- An eye for a restaurant robot's lit face. It fills a round hole in the face panel and should read as an eye from across a table.
- The panel is 2 mm thick and translucent, with lights behind it. The hole is 25 mm across, square to the surface.
- The panel is gently curved: at the hole's edge its outside lies up to 1 mm behind the hole's centre.
- The head's shell stands 2.6 mm in front of the panel; the eye stays behind that surface. Behind the panel 10 mm are free.
- Indoors, wiped with a damp cloth, no load.
- Quantity: 240 a year.

At 240 a year a mould for so small a piece isn't worth having, and the eye needs a finer surface than a filament printer leaves. I print it in tinted resin, face up.

It is a disc 24.8 mm across, which leaves 0.1 mm all round for adhesive in the 25 mm hole. It stands 1.5 mm in front of the panel, enough to catch light at its edge and still behind the head's surface, by 1.1 mm at its centre. Toward the back it is 3 mm deep: the 2 mm panel plus 1 mm for the curve, so the disc meets the full thickness of the hole's edge all the way round.

The front edge is rounded by 1.2 mm, so a cloth doesn't catch. A ring groove, 1.2 mm wide and 0.7 mm deep, draws the iris without a second colour or a second piece.

The part in FreeCAD (millimetres):

```python
"""Eye lens."""

import FreeCAD as App
import Part
from FreeCAD import Vector

TRIM_WALL = 2
BOND = 0.1
LINE_DEPTH = 0.7
EYE_D = 25

lens = Part.makeCylinder(EYE_D / 2 - BOND, TRIM_WALL + 2.5, Vector(0, 0, -TRIM_WALL - 1))
top_edge = max(lens.Edges, key=lambda e: e.CenterOfMass.z)
lens = lens.makeFillet(1.2, [top_edge])

groove_base = Vector(0, 0, 1.5 - LINE_DEPTH)
groove = Part.makeCylinder(EYE_D / 4 + 0.6, LINE_DEPTH, groove_base).cut(
    Part.makeCylinder(EYE_D / 4 - 0.6, LINE_DEPTH, groove_base)
)
lens = lens.cut(groove)

result = lens
Part.show(result)
```
